A welding robot's forearm is open on one side, so that the wrist can be put in and a motor inside plugged in. We need the removable side that closes it and carries the wrist's outer bearing: 60 a year.

Datum is the wrist's bending axis on the forearm's joint face; x points to the tool, z up. The joint face is 98 high and its opening 80, both about an arc through (−386, 51), (−241, 42) and the datum; the opening reaches from x = −426 to −201. The forearm has M6 threads at (−385, 89), (−387, 13), (−306, 86), (−311, 10), (−197, 68) and (−201, 8), and 5 mm dowels, standing 12 proud, at (−345, 89) and (−276, 6).

The bearing, 37 across, sits from 1 to 8 mm outside the face. It carries 500 N, and its outer ring must float endways.

Two 4 mm motor leads come out of the forearm at (−253, 42) and run to the axis. There they need a loose coil, 57 across and 19 deep, outside the bearing, which winds up as the wrist turns 135° each way. Then they pass inward through the bearing. Spatter must not reach them.

Bearing, coil and leads stack up on the axis, and that sets the thickness. The bearing's seat is 8.5 deep, a 2.5 mm ledge stops the ring, and the coil room is 21 deep: 32 mm in all. The seat is 37.03, so the ring can slide. It ends 8 mm outside the face, which leaves it 0.5 mm to float outward. In a seat only 8 deep it would lie right on the ledge, and any error in length would load the bearing sideways as the screws are tightened.

The coil room is 62 across. A groove, 26 wide and 13 deep, leads to it from a 26 mm hole over the forearm's opening. M4 threads beside groove and room take a thin cover against spatter.

In outline the cheek is 98 high where it meets the forearm, and tapers to a 43 mm radius round the bearing, which leaves at least 11 mm of wall outside the coil. Six M6 screws sit in 8 mm counterbores. Two reamed holes, 13 deep, put the bearing back on its axis whenever the cheek has been off.

It is a light, thick plate with an arched edge, so I cast it flat in sand from A356 and mill both sides.

The part in CadQuery (millimetres):

```python
"""Far cheek. The brief's datum, where the wrist's bending axis J5 meets the joint face, lies at (511, 76, 0); y points out of the forearm."""

import math
import cadquery as cq

DRILL_POINT = 118
LEAD_IN = 0.6
RING_PLAY = 0.03  # outer rings slide into their seats
DRAFT = 1.5
STOCK = 3  # on the machined faces of castings

FOREARM = 645
J4_SEAT_X = 94
BELT_PITCH = 3
J4_OUT = J4_SEAT_X + 40
FORE_L = FOREARM - J4_OUT
ARCH_START, ARCH_MID, ARCH_H = (125, 51), (270, 42), 98  # the beam's middle line ends on J5
BRIDGE_Y = 76
FAR_CHEEK_T, FAR_CHEEK_R = 32, 43
LEAD_WAY = 26
LEAD_WAY_DEEP = 13
COIL_ROOM = (62, 21)
SUPPORT_BEARING = (25, 37, 7)  # 6805-2RS
J5_PULLEY = 40
J5_MOTOR_PULLEY = 34
J5_BELT = 200


def polar(radius, angle):
    return radius * math.cos(math.radians(angle)), radius * math.sin(math.radians(angle))


def about(centre, radius, angle):
    """A point (x, z) on a circle."""
    x, z = polar(radius, angle)
    return centre[0] + x, centre[1] + z


def side(y):
    """The plane at y in which the arm is drawn: x across, z up; it looks toward the near side."""
    return cq.Workplane("XZ", origin=(0, y, 0))


def turned(outline, spot, y):
    """The solid of an outline (radius, y) about y, with its mouth at spot (x, z)."""
    solid = cq.Workplane("XY").polyline(outline).close().revolve(360, (0, 0, 0), (0, 1, 0))
    return solid.translate((spot[0], y, spot[1])).val()


def round_outline(d, depth):
    return [(0, 0), (d / 2, 0), (d / 2, depth), (0, depth)]


def blind_outline(d, depth, drill_d, drilled, way):
    """A threaded or reamed hole with its drill point, from y = 0 along way."""
    radius, drill = d / 2, drill_d / 2
    tip = drilled + drill / math.tan(math.radians(DRILL_POINT / 2))
    return [(0, 0), (radius, 0), (radius, way * depth), (drill, way * depth), (drill, way * drilled), (0, way * tip)]


def pitch_radius(teeth):
    return teeth * BELT_PITCH / (2 * math.pi)


def belt_centres(belt, big, small):
    """The distance between two pulleys that a belt of so many teeth wraps."""
    free, step = belt * BELT_PITCH - math.pi * (pitch_radius(big) + pitch_radius(small)), pitch_radius(big) - pitch_radius(small)
    return (free + math.sqrt(free ** 2 - 8 * step ** 2)) / 4


ARCH = cq.Edge.makeThreePointArc(cq.Vector(*ARCH_START), cq.Vector(*ARCH_MID), cq.Vector(FORE_L, 0))
J5_CENTRES = belt_centres(J5_BELT, J5_PULLEY, J5_MOTOR_PULLEY)


def on_arch(share, across=0):
    """A point (x, z) at a share of the beam's middle line, or so far above it."""
    at, way = ARCH.positionAt(share), ARCH.tangentAt(share)
    return at.x - way.y * across, at.y + way.x * across


def arch_angle(share):
    way = ARCH.tangentAt(share)
    return math.degrees(math.atan2(way.y, way.x))


J5_AT = (FORE_L, 0)
J5_MOTOR_SHARE = 1 - 2 * ARCH.radius() * math.asin(J5_CENTRES / (2 * ARCH.radius())) / ARCH.Length()
J5_MOTOR_AT = on_arch(J5_MOTOR_SHARE)
CHEEK_SPOTS = [on_arch(share, way * (ARCH_H / 2 - 11)) for share in (0, 0.2) for way in (-1, 1)] + [(J5_MOTOR_AT[0] + x, J5_MOTOR_AT[1] + z) for x, z in ((44, 26), (40, -34))]
CHEEK_DOWELS = [on_arch(0.1, ARCH_H / 2 - 10), on_arch(0.29, 10 - ARCH_H / 2)]
BRIDGE_SHARE = J5_MOTOR_SHARE + 0.035

FAR_Y = BRIDGE_Y + FAR_CHEEK_T
LEAD_WAY_START = (J5_MOTOR_AT[0] - 12, J5_MOTOR_AT[1])
LEAD_LINE = (FORE_L - LEAD_WAY_START[0], -LEAD_WAY_START[1])
LEAD_LENGTH = math.hypot(*LEAD_LINE)
LEAD_ANGLE = math.degrees(math.atan2(LEAD_LINE[1], LEAD_LINE[0]))
LEAD_COVER_SPOTS = [
    about(about(LEAD_WAY_START, LEAD_LENGTH * share, LEAD_ANGLE), way * (LEAD_WAY / 2 + 5.5), LEAD_ANGLE + 90)
    for share in (0.05, 0.7) for way in (-1, 1)
]
LEAD_COVER_SPOTS += [about(J5_AT, COIL_ROOM[0] / 2 + 5.5, angle) for angle in (-50, 50)]


def far_cheek_outline(y):
    """Follows the bridge, and tapers to the support bearing; the draft starts at the raw near face."""
    inset = (y - BRIDGE_Y + STOCK) * math.tan(math.radians(DRAFT))
    half, end_r = ARCH_H / 2 - inset, FAR_CHEEK_R - inset
    start = on_arch(BRIDGE_SHARE)
    across, up = FORE_L - start[0], -start[1]
    heading = math.degrees(math.atan2(up, across))
    lean = math.degrees(math.acos((ARCH_H / 2 - FAR_CHEEK_R) / math.hypot(across, up)))
    # the straight flanks run 0.5 mm inside the common tangents
    leave = lean - math.degrees(math.acos((half - 0.5) / half))
    arrive = lean + math.degrees(math.acos((end_r - 0.5) / end_r))
    bridge_end = arch_angle(BRIDGE_SHARE)
    return (
        side(y)
        .moveTo(*on_arch(0, half))
        .threePointArc(on_arch(BRIDGE_SHARE / 2, half), on_arch(BRIDGE_SHARE, half))
        .threePointArc(about(start, half, (bridge_end + 90 + heading + leave) / 2), about(start, half, heading + leave))
        .lineTo(*about(J5_AT, end_r, heading + arrive))
        .threePointArc(about(J5_AT, end_r, heading), about(J5_AT, end_r, heading - arrive))
        .lineTo(*about(start, half, heading - leave))
        .threePointArc(about(start, half, (bridge_end - 90 + heading - leave) / 2), on_arch(BRIDGE_SHARE, -half))
        .threePointArc(on_arch(BRIDGE_SHARE / 2, -half), on_arch(0, -half))
        .threePointArc(about(on_arch(0), half, arch_angle(0) + 180), on_arch(0, half))
        .close()
        .val()
    )


# the raw casting, with stock on both faces
casting = cq.Solid.makeLoft([far_cheek_outline(BRIDGE_Y - STOCK), far_cheek_outline(FAR_Y + STOCK)], True)

# both faces machined
cheek = cq.Workplane(obj=casting).intersect(side(FAR_Y).rect(1400, 600).extrude(FAR_CHEEK_T))

# the ring starts 1 mm outside the face and floats, 0.5 mm short of the ledge; the dowels enter before it
seat_r, seat_deep = (SUPPORT_BEARING[1] + RING_PLAY) / 2, SUPPORT_BEARING[2] + 1.5
bearing_seat = turned([(0, 0), (seat_r + LEAD_IN, 0), (seat_r, LEAD_IN), (seat_r, seat_deep), (0, seat_deep)], J5_AT, BRIDGE_Y)

# bores through the cheek
bores = [
    turned(round_outline(LEAD_WAY + 6, FAR_CHEEK_T), J5_AT, BRIDGE_Y),
    turned(round_outline(LEAD_WAY, FAR_CHEEK_T), LEAD_WAY_START, BRIDGE_Y),
]

# dowel holes, 5 mm reamed
dowel_holes = [turned(blind_outline(5, 13, 4.8, 14, 1), spot, BRIDGE_Y) for spot in CHEEK_DOWELS]

# coil room and lead way
coil_room = turned(round_outline(COIL_ROOM[0], -COIL_ROOM[1]), J5_AT, FAR_Y)
lead_way = (
    cq.Workplane("XZ", origin=(LEAD_WAY_START[0], FAR_Y, LEAD_WAY_START[1]))
    .moveTo(*polar(LEAD_WAY / 2, LEAD_ANGLE + 90))
    .threePointArc(polar(LEAD_WAY / 2, LEAD_ANGLE + 180), polar(LEAD_WAY / 2, LEAD_ANGLE - 90))
    .lineTo(*about(LEAD_LINE, LEAD_WAY / 2, LEAD_ANGLE - 90))
    .threePointArc(about(LEAD_LINE, LEAD_WAY / 2, LEAD_ANGLE), about(LEAD_LINE, LEAD_WAY / 2, LEAD_ANGLE + 90))
    .close()
    .extrude(LEAD_WAY_DEEP)
    .val()
)

# M6 screws, counterbored
screw_outline = [(0, 0), (11 / 2, 0), (11 / 2, -8), (6.6 / 2, -8), (6.6 / 2, -FAR_CHEEK_T), (0, -FAR_CHEEK_T)]
screw_holes = [turned(screw_outline, spot, FAR_Y) for spot in CHEEK_SPOTS]

# M4 threads for the lead cover
cover_holes = [turned(blind_outline(4, 9, 3.3, 9 + 2 * 0.7, -1), spot, FAR_Y) for spot in LEAD_COVER_SPOTS]

machined = cheek.val().cut(bearing_seat, *bores, *dowel_holes, coil_room, lead_way, *screw_holes, *cover_holes).clean()

result = cq.Workplane(obj=machined)
```
